We need a seal for the two side openings in a robot's cast base. Each opening is 150 × 86 mm with 16 mm corners. A flat steel cover of 202 × 134 mm, corners 8 mm, is centred over it and held by four M6 screws at 180 × 112 mm. The face around the opening is painted but not machined, so expect it to be uneven. The screws are set to leave 4 mm between cover and face. Dust and splashing water must stay out (IP54), and the cover comes off at every inspection between hires. Two per robot, 600 a year.

An unmachined face rules out thin solid rubber: it would bridge the hollows, and the cover would bend before the rubber gave. I choose closed-cell foam, 6 mm thick. In the 4 mm gap it is squeezed by a third, so it still presses in a hollow, and closed cells don't soak up water.

The outline follows the cover and the window follows the opening. That leaves a band 26 mm wide at the ends and 24 mm along the sides. The four 6.6 mm screw holes lie inside the band, 11 mm from the outer edge, so the screws also keep the gasket from creeping out.

It is cut from sheet with a steel-rule die, which costs little and suits 600 a year. The shape is symmetrical, so it fits either side and either way up.

The model, in FreeCAD:

```python
"""Side gasket."""

import FreeCAD as App
import Part
from FreeCAD import Vector

CLEAR = 6.6  # M6 clearance to ISO 273


def corners(width, height):
    return [(sx * width / 2, sy * height / 2) for sx, sy in ((1, 1), (-1, 1), (-1, -1), (1, -1))]


def centred(size, r, thickness):
    """A plate centred on the origin, with its upright edges rounded."""
    plate = Part.makeBox(size[0], size[1], thickness, Vector(-size[0] / 2, -size[1] / 2, 0))
    upright = [e for e in plate.Edges if e.BoundBox.ZLength > thickness / 2]
    return plate.makeFillet(r, upright)


SIDE_COVER, SIDE_WINDOW = (202, 134), (150, 86)
FOAM = 6


def screw_holes(spots, d, depth):
    return [Part.makeCylinder(d / 2, depth, Vector(x, y, 0)) for x, y in spots]


spots = corners(SIDE_COVER[0] - 22, SIDE_COVER[1] - 22)
cut_outs = screw_holes(spots, CLEAR, FOAM) + [centred(SIDE_WINDOW, 16, FOAM)]

result = centred(SIDE_COVER, 8, FOAM).cut(cut_outs)
Part.show(result)
```
